Cleaners lift a robot's waste water tank out by a folding handle, daily; the full tank weighs up to 115 N. Origin: midway between the handle's pivots; x sideways, y to the rear, z up, in mm.

- Pivots: 6 mm shoulder screws, one on each side, free from x 136.4 to x 145
- Tank rim: 136 to each side, front edge y -103
- Stop blocks on the rim, beside each arm: x 134 to 144, y 8.1 to 16.1, z 14.5 to 17
- Cover: top at z 24
- Folded forward, the handle must stay below z 25, under the screen in the lid, and fingers must get under it
- Upright, it should stand by itself against the blocks
- 4,000 a year; dirty water and cleaning agents

The handle is a U that folds forward round the tank. Its bar lies 108 mm from the pivots, 5 mm ahead of the rim. Upright, that leaves more than 80 mm over the cover for a hand.

Glass-filled nylon, PA6-GF30, is stiff enough to be slim and can be moulded. The section is an open channel, 8 × 16 mm with 2.4 mm walls, so it cools evenly and needs no slides. With a hand 90 mm wide in the middle, the bar sees 57.5 × 118 = 6,800 N mm, or about 45 MPa, well within what the material bears.

A heel beside each eye meets the underside of the stop block and holds the folded handle 6 degrees up, where fingers reach under it. Upright, the arms lean on the same blocks. Plain arms would lean only 0.3 degrees past the vertical, with the centre of mass 82 mm above the pivots and just 1 mm behind them: a floor that falls 0.8 degrees to the front, or blocks 0.2 mm too far forward, use that up, and the handle can drop. So each arm has a recess 1 mm deep where it meets its block, in the face that is on top when folded, from y -13 to y -19. The handle leans back 3.7 degrees, with its centre of mass almost 6 mm behind the pivots, and stands until the floor falls 4 degrees to the front. The recess leaves 1.4 mm of the wall, where each arm carries only a pull of 57.5 N. The eyes are drilled to 6.2 mm for the 6 mm shoulders.

The part in FreeCAD (millimetres):

```python
"""Tank handle."""

import math
import FreeCAD as App
import Part
from FreeCAD import Vector

SIDES = (1, -1)  # left, right
WASTE_X = 132
HANDLE_R = 108


def tan(degrees):
    return math.tan(math.radians(degrees))


def oblong(centre, a, b, z):
    x, y = centre
    corners = [Vector(x + i * a / 2, y + j * b / 2, z) for i, j in ((1, 1), (-1, 1), (-1, -1), (1, -1))]
    return Part.makePolygon(corners + corners[:1])


def u_outline(x, back, front, r, z):
    """A level outline with its two front corners rounded."""
    k = r * (1 - math.sqrt(0.5))
    a, b = Vector(x, back, z), Vector(-x, back, z)
    c, d = Vector(-x, front + r, z), Vector(-x + r, front, z)
    e, f = Vector(x - r, front, z), Vector(x, front + r, z)
    return Part.Wire([
        Part.LineSegment(a, b).toShape(),
        Part.LineSegment(b, c).toShape(),
        Part.Arc(c, Vector(-x + k, front + k, z), d).toShape(),
        Part.LineSegment(d, e).toShape(),
        Part.Arc(e, Vector(x - k, front + k, z), f).toShape(),
        Part.LineSegment(f, a).toShape(),
    ])


def prism(centre, a, b, z, depth, draft):
    """An upright block; with draft it narrows on its way."""
    s = 2 * depth * tan(draft)
    return Part.makeLoft([oblong(centre, a, b, z), oblong(centre, a - s, b - s, z + depth)], True, True)


HANDLE_X = WASTE_X + 4.7
HEEL_Z = 15.25


def handle_bar(inset, z0, z1):
    """The handle about its pivots, lying level toward the front."""
    def u(grow):
        x, y = HANDLE_X + 4 + grow, -HANDLE_R - 4 - grow
        back = 9 - inset if grow > 0 else 9 - 3 * grow
        r = 12 + grow
        s = (z1 - z0) * tan(math.copysign(1, grow))
        return Part.makeLoft([u_outline(x, back, y, r, z0), u_outline(x - s, back - s, y + s, r - s, z1)], True, True)
    return u(4 - inset).cut(u(inset - 4))


drilled = True

handle = handle_bar(0, -8, 8)
handle = handle.cut(handle_bar(2.4, -8, 5.6))
handle = handle.fuse([prism((side * (HANDLE_X + 6.3), 9.5), 3.2, 9, -8, HEEL_Z + 8, 1) for side in SIDES]).removeSplitter()
handle = handle.cut(prism((0, -16), 300, 6, 7, 2, -1))  # recesses for the stop blocks: upright, the handle leans back and stands
if drilled:
    handle = handle.cut(Part.makeCylinder(6.2 / 2, 300, Vector(-150, 0, 0), Vector(1, 0, 0)))

result = handle.removeSplitter()
Part.show(result)
```
